At the elbow of our drone's arm a rope drum has to turn the forearm. Your part joins the two. Measure from the elbow's axis and the forearm's mid-plane.

The drum's flat hub, 42 mm across, lies 9.4 mm to one side of the mid-plane. Its 15.96 mm spigot continues right through, and four M4 screws come through the hub on a 30 mm circle at 45 degrees to the forearm. On the other side a fixed fork begins 12.7 mm from the mid-plane. The forearm is a square tube, 19.02 mm inside, which starts 30 mm out. Two M4 bolts cross it in the plane of the swing, at 40 and 56 mm. The elbow can put 60 N m into the forearm. Five are needed a year.

One milled piece of 7075 does it: a 42 mm disc for the drum and an 18.8 mm square spigot that fills the tube with 0.1 mm of play each side. At 18.8 mm thick overall, it stays 3.3 mm clear of the fork.

The disc has a 16 mm bore for the drum's spigot, chamfered on the entry side, and four tapped M4 holes. If friction is ignored, 60 N m on a 15 mm radius puts 1 kN of shear on each screw. The strong alloy is there for those threads.

The spigot runs 36 mm into the tube and has two 4.5 mm cross holes. Its weakest section is at the first one, where 14.3 mm of width is left: 60 N m over 842 mm³ is 71 MPa. Where disc and spigot meet, 8 mm fillets carry the bending round the corner, and the spigot's end is chamfered to find the tube.

CAD program (CadQuery, mm):

```python
"""Elbow knuckle."""

import cadquery as cq

CLEAR = {2.5: 2.9, 3: 3.4, 4: 4.5, 5: 5.5, 6: 6.6}
MILLED_LEAD_IN = 0.5
FORE_TUBE_FROM = 30
SPIGOT = 18.8
SPIGOT_L = 36
SPIGOT_BOLTS = (10, 26)
KNUCKLE_D = 42
KNUCKLE_BORE = 16
KNUCKLE_PCD = 30

spigot = cq.Workplane("XY").box(FORE_TUBE_FROM + SPIGOT_L, SPIGOT, SPIGOT, centered=(False, True, True))

knuckle = (
    cq.Workplane("XY")
    .circle(KNUCKLE_D / 2)
    .extrude(SPIGOT / 2, both=True)
    .union(spigot)
    .edges("|Z")
    .edges("<X")
    .fillet(8)
    .faces(">X")
    .edges()
    .chamfer(2 * MILLED_LEAD_IN)
)

# The bore, with a chamfer at its lower mouth
knuckle = (
    knuckle.faces("<Z")
    .workplane(origin=(0, 0, 0))
    .cskHole(KNUCKLE_BORE, KNUCKLE_BORE + 2 * MILLED_LEAD_IN, 90)
)

# Bolt circle
knuckle = (
    knuckle.faces(">Z")
    .workplane(origin=(0, 0, 0))
    .polarArray(KNUCKLE_PCD / 2, 45, 360, 4)
    .hole(4)
)

# Cross bolts through the spigot
knuckle = (
    knuckle.copyWorkplane(cq.Workplane("XZ", origin=(FORE_TUBE_FROM, -SPIGOT / 2, 0)))
    .pushPoints([(x, 0) for x in SPIGOT_BOLTS])
    .hole(CLEAR[4])
)

result = knuckle
```
